In a guided tug, an actuator pulls on a crank that lowers two coupling stops. This hub is the crank's bearing. Lengths run along its axis, from the middle.

- Turns by 39° on a fixed 10 mm pin, between two frame webs whose inner faces are 48 mm apart.
- Takes two bushes, 12 mm outside, one from each end; each has a 1 mm flange that runs against the web.
- Carries two crank cheeks, welded on: 4 mm thick, bore 20 mm, inner faces 21 mm apart.
- Lets two loose hangers swing on it: bore 20.1 mm, at 15 to 17 mm from the middle, only 0.5 mm from the cheeks.
- Load: 1,300 N from the actuator and nearly 1,400 N from the stops at a right angle to it, together 1.9 kN.
- Volume: 120 a year.

The hangers run so close to the cheeks that no weld fits on the cheeks' outer faces. Therefore the middle of the hub is a collar, 22 mm across and 21 mm long. The cheeks come up against its shoulders, which sets their spacing, and are welded to it from the inside.

Outside the collar the hub is 19.8 mm in diameter. This passes the cheeks' 20 mm bores and leaves clean journals for the hangers.

Its length is 45 mm. With two 1 mm flanges, that leaves 0.5 mm of end play at each web.

The 12 mm bore leaves a wall of 3.9 mm at the journals. Each bush carries about 950 N on some 10 x 12 mm, or 8 MPa. Welding will pull the bore out of true, so it is reamed afterwards. The part is turned from S235, which welds readily, and is zinc plated with the crank.

The model, in build123d:

```python
"""Crank hub. Its collar sets the cheeks apart, which are welded from the inside; it is reamed for the bushes after welding."""

from build123d import *

EDGE = 0.5  # lead-in chamfers
BUSH_WALL = 1
SPINE_X = 24  # half the room between the lengthwise webs
END_PLAY = 0.5
CRANK_GAP = 21
CRANK_HUB_D = 22
PIN_D = 10
CRANK_HUB_L = 2 * (SPINE_X - 1 - END_PLAY)
JOURNAL_D = CRANK_HUB_D - 2.2
UP = (Align.CENTER, Align.CENTER, Align.MIN)
SIDES = (1, -1)  # left, right


def disc(d, low, high, mode=Mode.ADD):
    with Locations((0, 0, low)):
        Cylinder(d / 2, high - low, align=UP, mode=mode)


def rims(builder, *circles):
    """The round edges about z that have these (diameter, z)."""
    return builder.edges().filter_by(GeomType.CIRCLE).filter_by(lambda e: any(abs(2 * e.radius - d) < 0.01 and abs(e.arc_center.Z - z) < 0.01 for d, z in circles))


end = CRANK_HUB_L / 2
with BuildPart() as hub:
    disc(JOURNAL_D, -end, end)
    disc(CRANK_HUB_D, -CRANK_GAP / 2, CRANK_GAP / 2)
    disc(PIN_D + 2 * BUSH_WALL, -end, end, Mode.SUBTRACT)
    chamfer(rims(hub, *[(d, s * end) for d in (JOURNAL_D, PIN_D + 2 * BUSH_WALL) for s in SIDES]), EDGE)

result = hub.part
```
